Five of these levers sit on a breaker's main shaft, a spline of 6 × 26 × 30 mm: one moves each of the three poles, and two flank the roller that runs onto the oil damper. All hold a 10 mm pin 37 mm from the shaft's axis; a pole's lever works between two links that stand 12.8 mm apart, while the damper's pair, at centres 24.8 mm apart, has between it a roller of 28 mm diameter, which alone may touch the damper's 15 mm wide head. The shaft has a hole under the middle of each lever, 4.1 mm wide, 4 mm deep and at right angles to the arm, by which the lever must be held endways; a pole loads its lever with 1,920 N on a line that passes 9 mm from the shaft's axis, the damper each of its two with about 1,350 N square to the arm, and 7,500 are needed a year.

One shape can serve poles and damper, so I make all five alike. The outline is cut by laser from 12 mm S355, which leaves 0.4 mm to each link. Then the spline is broached and the pin's hole reamed.

The eye has a radius of 11 mm. That leaves 6 mm of steel round the pin, and stays 3 mm inside the roller's rim, so the damper's head meets the roller and never the levers.

The hub's radius is 23 mm. A radial M6 hole in it takes a set screw 12 mm long, whose dog point reaches 3 mm into the shaft. The screw's outer end then lies at a radius of 22 mm, so nothing sticks out as the lever swings.

The damper gives the largest torque: 1,350 N × 37 mm = 50 N·m. On six teeth 2 mm high and 12 mm long, at a mean radius of 14 mm, that is 50,000 / (144 × 14) = 25 MPa, which needs no hardening. The lever is zinc-plated.

CAD program (build123d, mm):

```python
"""Short lever."""

import math
from functools import cache
from build123d import *

FRONT = (0, -1, 0)
ORIGIN = (0, 0)
ON_BASE = (Align.CENTER, Align.CENTER, Align.MIN)


def polar(centre, radius, angle):
    return centre[0] + radius * math.cos(math.radians(angle)), centre[1] + radius * math.sin(math.radians(angle))


def heading(a, b):
    return math.degrees(math.atan2(b[1] - a[1], b[0] - a[0]))


SPLINE_MINOR, SPLINE_MAJOR, SPLINE_W, SPLINE_PLAY = 26, 30, 6, 0.04  # ISO 14, 6 x 26 x 30
LEVER_T = 12
LEVER_HUB = 23
POLE_PIN_D = 10
POLE_ARM = 37
POLE_EYE = 11


def lever_outline(*eyes):
    """Tangents round eyes (u, v, radius) that are listed anticlockwise."""
    pairs = list(zip(eyes, eyes[1:] + eyes[:1]))
    normals = [heading(a, b) - math.degrees(math.acos((a[2] - b[2]) / math.dist(a[:2], b[:2]))) for a, b in pairs]
    edges = []
    for (a, b), n, m in zip(pairs, normals, normals[1:] + normals[:1]):
        edges.append(Edge.make_line(polar(a, a[2], n), polar(b, b[2], n)))
        edges.append(Edge.make_three_point_arc(*(polar(b, b[2], n + (m - n) % 360 * k) for k in (0, 0.5, 1))))
    return Face(Wire(edges))


def spline_outline(play=0):
    """ISO 14 straight-sided spline."""
    root, tip, half = SPLINE_MINOR / 2 + play, SPLINE_MAJOR / 2 + play, SPLINE_W / 2 + play
    at_root, at_tip = math.degrees(math.asin(half / root)), math.degrees(math.asin(half / tip))
    edges = []
    for a in range(0, 360, 60):
        edges.append(Edge.make_line(polar(ORIGIN, root, a - at_root), polar(ORIGIN, tip, a - at_tip)))
        edges.append(Edge.make_three_point_arc(*(polar(ORIGIN, tip, a + k) for k in (-at_tip, 0, at_tip))))
        edges.append(Edge.make_line(polar(ORIGIN, tip, a + at_tip), polar(ORIGIN, root, a + at_root)))
        edges.append(Edge.make_three_point_arc(*(polar(ORIGIN, root, a + k) for k in (at_root, 30, 60 - at_root))))
    return Face(Wire(edges))


def holes(d, *places):
    """Round holes in the open sketch."""
    with Locations(*places):
        Circle(d / 2, mode=Mode.SUBTRACT)


def drill(d, depth, way, *places):
    """Holes in the open part, from each place along way."""
    with Locations(*[Plane(p, z_dir=way) for p in places]):
        Cylinder(d / 2, depth, align=ON_BASE, mode=Mode.SUBTRACT)


def splined_lever(arm, eye, pin):
    with BuildPart() as lever:
        with BuildSketch():
            add(lever_outline((0, 0, LEVER_HUB), (arm, 0, eye)))
            add(spline_outline(SPLINE_PLAY), mode=Mode.SUBTRACT)
            holes(pin, (arm, 0))
        extrude(amount=LEVER_T / 2, both=True)
        drill(6, LEVER_HUB, FRONT, (0, 0, 0))
    return lever.part


@cache
def make_short_lever():
    return splined_lever(POLE_ARM, POLE_EYE, POLE_PIN_D)


result = make_short_lever()
```
